Lower chassis part of a six-legged indoor walking robot, 100 a year. Datum: its centre, x to the head, y to the left.

- Six servos stand upright through it, output axes at x = -110, 0, 110 and y = ±130. Each 40.5 × 20 mm case reaches 10.25 mm outboard and 30.25 mm inboard of its axis. A lead leaves its outer end and folds up during fitting.
- A bracket swings ±60° from straight out round each axis, inner face at 23.5 mm radius.
- M3 posts at each axis's x: y = ±66 and ±84, and a pair at y = ±144, 5 mm either side. They carry a small plate 18 mm above.
- M3 board mounts: x = -103, -51 with y = ±31; x = -37, 40 with y = ±17.
- Batteries 74 mm long hang below x = 13 in a 25 mm strap.
- A supply lead rises at x = 76 through a grommet for a 22 mm hole.
- Cable ties hold the leads: round the plate's edge at x = ±60 with y = ±50, and under the plate at x = -38 and 42 with y = 32 and at x = -84 with y = ±42.

A foot pushes up with 14 N at y = 198. Styling wants a beetle.

Everything mounts square to one plane, so this is a flat plate: 5052-H32, 1.9 mm, laser-cut and anodised, with no bends. The beetle body is 275 mm long, with eyes and crescents cut through.

Six arms reach out to the servos. Their tips have a 20 mm radius, 3.5 mm inside the swinging bracket. At 28 mm wide, with a 41 × 20.5 mm servo opening, an arm keeps 3.75 mm on each side. Alone it would yield: 14 N × 98.5 mm over 4.5 mm³ is about 300 MPa. The plate above shares the moment as a couple, 1.38 N·m / 19.9 mm = 69 N, or 5 MPa here, plus some bending between posts.

The opening has a notch reaching 17 mm outboard of the axis, so that the folded lead passes with the servo. Two slots, 28 × 3 mm, take the battery strap just beyond the ends of the pack.

The part in CadQuery (millimetres):

```python
"""Base plate."""

import math

import cadquery as cq

SERVO_L, SERVO_W, SERVO_MID = 40.5, 20, 10
EAR_PITCH_X, EAR_PITCH_Y = 48, 10  # standard servo mounting pattern
EAR_NEAR = SERVO_MID - EAR_PITCH_X / 2
EAR_YS = (-EAR_PITCH_Y / 2, EAR_PITCH_Y / 2)
SERVO_NEAR = SERVO_MID - SERVO_L / 2
GROMMET_L = 3
GROMMET_W = 4
LEAD_ROOM = 3.75  # beyond the grommet, for the lead to fold up as the servo goes through the plates
M3_CLOSE = 3.2
M3_CLEAR = 3.4
STANCE = 14
LEGS = [("right rear", -1, -1, -9, -10), ("right middle", 0, -1, 56, STANCE), ("right front", 1, -1, 42, STANCE),
        ("left front", 1, 1, -56, 11), ("left middle", 0, 1, -53, STANCE), ("left rear", -1, 1, 32, STANCE)]
HIP_PITCH, HIP_Y, POST_YS = 110, 130, (66, 84)
PLATE_T = 1.9
BODY_END, TAB_Y, END_TAB, MID_TAB = 137.5, 92, (101, 118), (18, 10)
FLANK, FLANK_R = (48, 62), 360
ARM_W = 28
ARM_TIP_R = 20
ARM_ROOT = 45
SERVO_PLAY = 0.25
POST_XS = [HIP_Y - y for y in POST_YS]  # in the frame of a swing servo
END_CRESCENT = [(119.5, -46), (119.5, 46), (131.5, 0), (125.5, 0)]
EYE = [(87, 12), (106, 7), (106, 25)]
TIE_X = 60
TIE_Y = 50
TIE_SLOT = (7, 2.5)
SUPPLY_TIES, TAIL_TIES, TIE_BRIDGE = [(-38, 32), (42, 32)], [(-84, -42), (-84, 42)], 7
LEAD_WAY_X = 76
LEAD_WAY_D = 22
PACK_X = 13
PACK_L = 74
STRAP_W, STRAP_T = 25, 1
CONTROLLER_HOLES = [(x, y) for x in (-103, -51) for y in (-31, 31)]
SERVO_BOARD_HOLES = [(x, y) for x in (-37, 40) for y in (-17, 17)]


def hip_place(along, side):
    """On a swing axis, with X pointing straight out from the body."""
    return cq.Location((along * HIP_PITCH, side * HIP_Y, 0), (0, 0, 1), 90 * side)


SERVO_SEATS = [hip_place(along, side) * cq.Location((0, 0, 0), (0, 0, 1), 180) for _, along, side, _, _ in LEGS]


def crescent(tip_a, tip_b, outer, inner):
    return (
        cq.Workplane("XY")
        .moveTo(*tip_a)
        .threePointArc(outer, tip_b)
        .threePointArc(inner, tip_a)
        .close()
        .extrude(PLATE_T)
        .edges("|Z")
        .fillet(0.6)
    )


def rounded_polygon(corners, radius):
    return cq.Workplane("XY").polyline(corners).close().extrude(PLATE_T).edges("|Z").fillet(radius)


def rounded_block(x, length, width, radius):
    return (
        cq.Workplane("XY", origin=(x, 0, 0))
        .box(length, width, PLATE_T, centered=(True, True, False))
        .edges("|Z")
        .fillet(radius)
    )


def body_blank():
    """The beetle shape of the body, without its arms."""
    outline = cq.Workplane("XY").moveTo(END_TAB[1], -TAB_Y)
    for s in (1, -1):
        outline = (
            outline.threePointArc((s * BODY_END, 0), (s * END_TAB[1], s * TAB_Y))
            .lineTo(s * END_TAB[0], s * TAB_Y)
            .lineTo(s * END_TAB[0], s * FLANK[0])
            .radiusArc((s * MID_TAB[0], s * FLANK[1]), -FLANK_R)
            .sagittaArc((s * MID_TAB[1], s * TAB_Y), -1)
            .lineTo(-s * MID_TAB[1], s * TAB_Y)
            .sagittaArc((-s * MID_TAB[0], s * FLANK[1]), -1)
            .radiusArc((-s * END_TAB[0], s * FLANK[0]), -FLANK_R)
            .lineTo(-s * END_TAB[0], s * TAB_Y)
            .lineTo(-s * END_TAB[1], s * TAB_Y)
        )
    return outline.close().extrude(PLATE_T)


def arm_blank(root):
    """An arm of the body, from y = root to its round tip, in the frame of its swing servo."""
    tip_x = -math.sqrt(ARM_TIP_R**2 - (ARM_W / 2) ** 2)
    return (
        cq.Workplane("XY")
        .moveTo(HIP_Y - root, ARM_W / 2)
        .lineTo(tip_x, ARM_W / 2)
        .threePointArc((-ARM_TIP_R, 0), (tip_x, -ARM_W / 2))
        .lineTo(HIP_Y - root, -ARM_W / 2)
        .close()
        .extrude(PLATE_T)
    )


def servo_opening():
    """Opening for a standard servo with its grommet and lead, and the holes of the four posts."""
    return (
        cq.Workplane("XY")
        .pushPoints([(EAR_NEAR, y) for y in EAR_YS] + [(x, 0) for x in POST_XS])
        .circle(M3_CLOSE / 2)
        .extrude(PLATE_T)
        .union(rounded_block(SERVO_MID, SERVO_L + 2 * SERVO_PLAY, SERVO_W + 2 * SERVO_PLAY, 1))
        .union(rounded_block(SERVO_NEAR, 2 * (GROMMET_L + LEAD_ROOM), GROMMET_W + 2 * SERVO_PLAY, 1))
    )


def is_rounded(edge):
    y = abs(edge.Center().y)
    return y < FLANK[1] + 1 or HIP_Y < y < HIP_Y + ARM_TIP_R - 1


plate = body_blank()
arm = arm_blank(ARM_ROOT).val()
for seat in SERVO_SEATS:
    plate = plate.union(arm.moved(seat))
plate = plate.edges("|Z").filter(is_rounded).fillet(3)

# end crescents and eyes
end_slot = crescent(*END_CRESCENT)
plate = plate.cut(end_slot).cut(end_slot.rotate((0, 0, 0), (0, 0, 1), 180))
for s in (1, -1):
    plate = plate.cut(rounded_polygon([(x, s * y) for x, y in EYE], 1))

opening = servo_opening().val()
for seat in SERVO_SEATS:
    plate = plate.cut(opening.moved(seat))

plate = (
    plate.pushPoints(CONTROLLER_HOLES + SERVO_BOARD_HOLES)
    .circle(M3_CLEAR / 2)
    .cutBlind(PLATE_T)
    # strap slots
    .pushPoints([(PACK_X + s * (PACK_L + 3 * STRAP_T) / 2, 0) for s in (-1, 1)])
    .slot2D(STRAP_W + 3, 3 * STRAP_T, 90)
    .cutBlind(PLATE_T)
    # cable tie slots
    .rarray(2 * TIE_X, 2 * TIE_Y, 2, 2)
    .slot2D(*TIE_SLOT)
    .cutBlind(PLATE_T)
    .pushPoints([(x, y + s * TIE_BRIDGE / 2) for x, y in SUPPLY_TIES + TAIL_TIES for s in (-1, 1)])
    .slot2D(*TIE_SLOT)
    .cutBlind(PLATE_T)
    .pushPoints([(LEAD_WAY_X, 0)])
    .circle(LEAD_WAY_D / 2)
    .cutBlind(PLATE_T)
)

result = plate
```
